Below the knee of a walking exoskeleton, two cheek plates swing with the joint. This part carries their motion into the shank tube. Datum: knee centre; x forward, y up, z outward.

- Cheeks: inner faces at z = ±6, x = ±17, lower ends at y = −72. Holes for 6 mm dowels at (±11.5, −59.5). M5 screws come from one side at (5, −53) and (−5, −66), from the other at (−5, −53) and (5, −66).
- A drum of 32 mm radius turns with the cheeks, between them.
- Tube: 30 × 2.4 mm, axis through the datum, leaning 4.6° inward going down. Upper end 84 mm from the datum; fore-and-aft 6 mm pin hole 16 mm below that end.
- A guard seats in front at x = 17, with an M4 screw at y = −77.5.
- Load: 124 N m about the knee, both ways.
- One design must serve both legs: 200 a year.

Everything meets here at two angles, so I mill it from solid 7075-T6: tongue and body first, then the spigot on an angle plate.

The tongue is 12 mm thick and fills the gap between the cheeks. Its two dowels stand 23 mm apart, so 124 N m put 5.4 kN on each, or 75 MPa on 6 × 12 mm of hole wall. The four M5 threads only clamp.

The spigot is 25.1 mm in the tube's 25.2 mm bore and 30 mm long, for glue and a cross pin. An 18 mm hole lightens it but stops 8 mm short of the shoulder. The root therefore stays solid and sees 80 MPa.

Turned half round about the vertical, the block leans the right way for the other leg. The guard's thread is therefore cut in both front and rear faces.

The model, in FreeCAD:

```python
"""Shank block."""

import FreeCAD as App
import Part
from FreeCAD import Vector

SHANK_TILT = 4.6
DRUM_W = 12
NECK_W = 34
NECK_L = 72
TONGUE_TOP = -46
TONGUE_HOLES, TONGUE_DOWELS = [(5, -53), (-5, -66), (-5, -53), (5, -66)], [(-11.5, -59.5), (11.5, -59.5)]
LEAD_IN = 1
OUTER_TUBE = (30, 2.4)
SHANK_TUBE_TOP = 84
SPIGOT_L = 30
SPIGOT_PIN = 16
GUARD_SCREW_Y = -77.5
PLUG_THREAD = 34
TAP_PITCH = {2.5: 0.45, 3: 0.5, 4: 0.7, 5: 0.8, 6: 1, 8: 1.25, 12: 1.75, PLUG_THREAD: 1.5}


def drilled(diameter, mouth, end):
    return Part.makeCylinder(diameter / 2, (end - mouth).Length, mouth, end - mouth)


def seated(diameter, mouth, end, lead=0.4):
    """Fitted holes with a lead-in; with a wide lead, countersunk holes."""
    countersink = Part.makeCone(diameter / 2 + lead, diameter / 2, lead, mouth, end - mouth)
    return [drilled(diameter, mouth, end), countersink]


def tap_drill(size):
    return round(size - TAP_PITCH[size] + 0.001, 2 if size < 3 else 1)


def tapped(size, mouth, end):
    """Blind threads, drilled two pitches deeper."""
    deep = (end - mouth).Length
    core = Part.makeCylinder(tap_drill(size) / 2, deep + 2 * TAP_PITCH[size], mouth, end - mouth)
    return [drilled(size, mouth, end), core]


TILT = App.Rotation(Vector(1, 0, 0), SHANK_TILT)
ALONG_SHANK = TILT.multVec(Vector(0, 1, 0))

neck = Part.makeBox(NECK_W, SHANK_TUBE_TOP + 4 - NECK_L, 32, Vector(-NECK_W / 2, -SHANK_TUBE_TOP - 4, -20.5))
neck = neck.makeFillet(5.5, [e for e in neck.Edges if e.BoundBox.YLength > 1])
below = Part.makeBox(60, 10, 60, Vector(-30, -SHANK_TUBE_TOP - 10, -30))
below.Placement = App.Placement(Vector(0, 0, 0), TILT) * below.Placement
neck = neck.cut(below)

tongue = Part.makeBox(NECK_W, TONGUE_TOP + NECK_L, DRUM_W, Vector(-NECK_W / 2, -NECK_L, -DRUM_W / 2))

tip = ALONG_SHANK * (-SHANK_TUBE_TOP - SPIGOT_L)
spigot = Part.makeCylinder((OUTER_TUBE[0] - 2 * OUTER_TUBE[1] - 0.1) / 2, SPIGOT_L, tip, ALONG_SHANK)
spigot = spigot.makeChamfer(LEAD_IN, [e for e in spigot.Edges if (e.CenterOfMass - tip).Length < 0.01])

body = neck.fuse([tongue, spigot]).removeSplitter()

holes = [drilled(18, tip, ALONG_SHANK * (-SHANK_TUBE_TOP - 8))]
for x, y in TONGUE_HOLES:
    holes.append(drilled(5, Vector(x, y, -DRUM_W / 2), Vector(x, y, DRUM_W / 2)))
for x, y in TONGUE_DOWELS:
    holes += seated(6, Vector(x, y, DRUM_W / 2), Vector(x, y, -DRUM_W / 2))
pin = ALONG_SHANK * (-SHANK_TUBE_TOP - SPIGOT_PIN)
holes.append(drilled(6, pin + Vector(-15, 0, 0), pin + Vector(15, 0, 0)))
for way in (-1, 1):
    holes += tapped(4, Vector(way * NECK_W / 2, GUARD_SCREW_Y, 0), Vector(way * (NECK_W / 2 - 10), GUARD_SCREW_Y, 0))

result = body.cut(holes).removeSplitter()
Part.show(result)
```
